The robot's 6 kg battery stands in a well and must not jump or rattle at door sills or in a van. Design what holds it down: up to 120 N upward, twice its weight.

Datum: the centre of the pack, at the top of the floor plate.
- Pack: 125 mm wide (x), 166 long (y), its top at 123.
- Foam pads, 30 mm long and 6 thick, go on the pack's top at y = ±62 and are to be squeezed by 2 mm.
- Sockets on the top: centred at x = ±48, y = 62, up to 12 mm wide. They must stay open, as must the carrying handles along both sides.
- M6 nuts under the floor plate at x = ±22, y = ±106.

The piece comes out upward through an opening 233 mm long and 220 wide. 300 a year.

The nuts lie beyond the pack's ends and the sides must stay free for the handles, so the hold-down is a strap that runs lengthwise over the pack. It is a hat section, folded from 1.5 mm steel sheet and powder coated.

Its roof's underside is 127 mm above the floor plate, which leaves the pads 4 mm. The strap is 70 mm wide, so its edge passes 7 mm from the nearer socket. The legs clear the pack's ends by 4.5 mm. With its feet the piece is 228 mm long and passes the 233 mm opening.

Each pad pushes up with 60 N, about 26 mm from a leg. That bends the roof with 1.6 N m at most, and 1,600 / (70 × 1.5² / 6) = 61 MPa, which plain sheet takes. Four M6 screws through 6.6 mm holes hold the feet, and all come out from above.

CAD program (CadQuery, mm):

```python
"""Battery lid."""

import cadquery as cq

CLEAR = {3: 3.4, 4: 4.5, 5: 5.5, 6: 6.6}  # clearance holes
SHELL_Z = 105
PLATE_T = 4
PLATE_Z = SHELL_Z + PLATE_T
CRADLE_FOOT = 25
FOOT_HOLE_Y = 106
LID_SCREW_X = 22
BATTERY, BATTERY_Z, PAD_T, PAD_SQUEEZE = (125, 166, 175), 57, 6, 2
BOX_T = 1.5
LID_W = 70
LID_HALF = 89
BATTERY_TOP = BATTERY_Z + BATTERY[2]


def hat(half, foot, height, t, width):
    """Hat section standing on its two feet; half and height are outside sizes."""
    r = t  # inside radius of the bends
    outer = r + t
    return (
        cq.Workplane("YZ")
        .moveTo(0, height)
        .lineTo(half - outer, height)
        .tangentArcPoint((outer, -outer))
        .lineTo(half, t + r)
        .tangentArcPoint((r, -r))
        .lineTo(half + foot, t)
        .lineTo(half + foot, 0)
        .lineTo(half + r, 0)
        .tangentArcPoint((-outer, outer))
        .lineTo(half - t, height - outer)
        .tangentArcPoint((-r, r))
        .lineTo(0, height - t)
        .close()
        .extrude(width / 2, both=True)
        .mirror("XZ", union=True)
    )


LID_Z = BATTERY_TOP + PAD_T - PAD_SQUEEZE

lid = hat(LID_HALF, CRADLE_FOOT, LID_Z + BOX_T - PLATE_Z, BOX_T, LID_W)
foot_holes = (
    cq.Workplane("XY")
    .rarray(2 * LID_SCREW_X, 2 * FOOT_HOLE_Y, 2, 2)
    .circle(CLEAR[6] / 2)
    .extrude(BOX_T)
)

result = lid.cut(foot_holes)
```
